We need a lens for the lamp under each rear motor of a quadcopter, so that the pilot sees the tail from below and from the side. Two per aircraft, 100,000 a year.

Take the motor axis as centre and the inner face of the arm's bottom cover as z = 0, with z up. The cover is 1.2 mm thick and has an 18.2 mm hole. On its inner face stands a rib 1.0 mm wide and 0.9 mm high, from 9.5 to 10.7 mm off the axis. A round lamp board, 16.6 mm across, lies with its LEDs down at z = 1.1 and is pressed down from above, so it must be carried at its edge. The arm's wall leaves 23.9 mm of width inside.

Below, the ground begins at about z = -5. Expect grit, sun and knocks on landing. Glare from single LEDs isn't wanted.

Landing knocks and light together point to polycarbonate, in an opal grade that blends the LEDs into one patch. It is injection moulded as a small hat with an almost even wall, 1.1 to 1.2 mm.

The crown is 18 mm across and drops through the cover's hole with 0.1 mm to spare all round. It stands 3 mm proud, so light leaves through its side too, and still ends about 0.8 mm short of the ground line. Its lower edge is rounded by 1 mm.

The flange is 20.6 mm across. It is wider than the hole, so the lens can't fall out, and the lamp board, glued to it, traps it from above without screws. The flange is 1.1 mm thick and open inside to 15.6 mm, which leaves the board a ledge 0.5 mm wide to rest on. A slot of 1.2 mm in the flange takes the cover's rib and keeps the lens from turning.

CAD program (CadQuery, mm):

```python
"""Rear lens."""

import cadquery as cq

WALL = 1.2
RIB = 1.0
REAR = dict(lens=(18, 3))
LENS_T = 1.1

d, proud = REAR["lens"]
r, low, flange = d / 2, -WALL - proud, d / 2 + 1.3

# A half section (radius, z), revolved about z.
lens = (
    cq.Workplane("XZ")
    .polyline([
        (0, low), (r - 0.1, low), (r, 0), (flange, 0), (flange, LENS_T),
        (r - 1.2, LENS_T), (r - 1.3, low + LENS_T), (0, low + LENS_T),
    ])
    .close()
    .revolve(360, (0, 0), (0, 1))
    .edges("<Z")
    .fillet(1)
)

notch = (
    cq.Workplane("XY", origin=(-flange - 1, 0, 0))
    .box(flange + 1 - r - 0.3, RIB + 0.2, LENS_T, centered=(False, True, False))
)

result = lens.cut(notch)
```
